Design the cap that closes the fixed end of a ceramic vacuum bottle and ties it to the stem from which it hangs. Heights run outward from the cap's sealing edge. That edge is brazed on a soft copper flange, 61 mm across, with a centring bead 54.8 mm across and 1.5 mm high. The copper stem has a 30 mm shoulder, brazed on the cap's outer side at -6.5 mm, and a 22 mm boss that goes through. The terminal clamps on the shoulder's outer face, at -2.5 mm, with a boss 30 mm across and 8 mm long. Round the boss its flat face lies at +5.5 mm, so the cap must clear the boss and stay below that face. On the vacuum side a shield narrows to 42 mm across from -9.25 mm. A getter strip, 12 x 4 mm, must be spot-welded on the vacuum side, sheltered from the arc. The cap carries atmospheric pressure, a 140 N opening pull and up to 20 Nm of torque. The yearly need is 20,000.

The cap must hold vacuum, take a braze and accept a spot weld. 304L sheet of 1 mm does this, with nickel plating on the braze areas only, so that the silver-copper wets.

The sealing edge is a plain cylinder, 57.5 mm outside and 55.5 mm inside, which slips over the bead with 0.7 mm of play. Standing on edge, the thin wall loads the ceramic less than a wide steel flange would.

The rim reaches +4.5 mm, 1 mm short of the terminal's flat face. From there the centre is drawn back 11 mm to the stem's seat. The terminal's boss stands in this recess with 5 mm of room a side; a flat terminal without it would meet the rim before the shoulder. The floor is flat to about 34.5 mm, wider than the 30 mm shoulder, and its 22.2 mm hole leaves 0.1 mm a side round the boss.

The recess wall slopes at 20 degrees, which helps the reverse draw and gives the getter a place behind the shield. At the shoulder's 15 mm radius, 20 Nm shears the floor at 14 MPa.

The model, in OpenSCAD:

```openscad
// Fixed cap.

$fn = 192;

SHEET_PLAY = 0.2;
CAP_D = 57.5;
CAP_H = 4.5;
RIM_R = 3;
RECESS_D = 46;
RECESS_SLOPE = 20;
CAP_T = 1;
FIXED_RECESS = 11;
BOSS_D = 22;
FIXED_HOLE = BOSS_D + SHEET_PLAY;

RIM_Z = CAP_H - CAP_T / 2;
CAP_BEND_R = RIM_R - CAP_T / 2;  // at the middle of the sheet
BEND_STEPS = 24;

function arc(centre, r, from, to) =
    [for (i = [0 : BEND_STEPS])
        let (a = from + (to - from) * i / BEND_STEPS)
        centre + r * [cos(a), sin(a)]];

// One skin of the sheet, from the hole to the skirt's edge;
// side is its distance from the middle of the sheet, positive on top
function cap_line(depth, hole, side) =
    let (
        floor_z = RIM_Z - depth,
        floor_r = RECESS_D / 2 - depth * tan(RECESS_SLOPE),
        skirt_r = (CAP_D - CAP_T) / 2,
        setback = CAP_BEND_R * tan((90 - RECESS_SLOPE) / 2)
    )
    concat(
        [[hole / 2, floor_z + side]],
        arc([floor_r - setback, floor_z + CAP_BEND_R],
            CAP_BEND_R - side, -90, -RECESS_SLOPE),
        arc([RECESS_D / 2 + setback, RIM_Z - CAP_BEND_R],
            CAP_BEND_R + side, 180 - RECESS_SLOPE, 90),
        arc([skirt_r - CAP_BEND_R, RIM_Z - CAP_BEND_R],
            CAP_BEND_R + side, 90, 0),
        [[skirt_r + side, 0]]
    );

module pressing(depth, thickness, hole) {
    top = cap_line(depth, hole, thickness / 2);
    bottom = cap_line(depth, hole, -thickness / 2);
    rotate_extrude()
        polygon(concat(top, [for (i = [len(bottom) - 1 : -1 : 0]) bottom[i]]));
}

pressing(FIXED_RECESS, CAP_T, FIXED_HOLE);
```
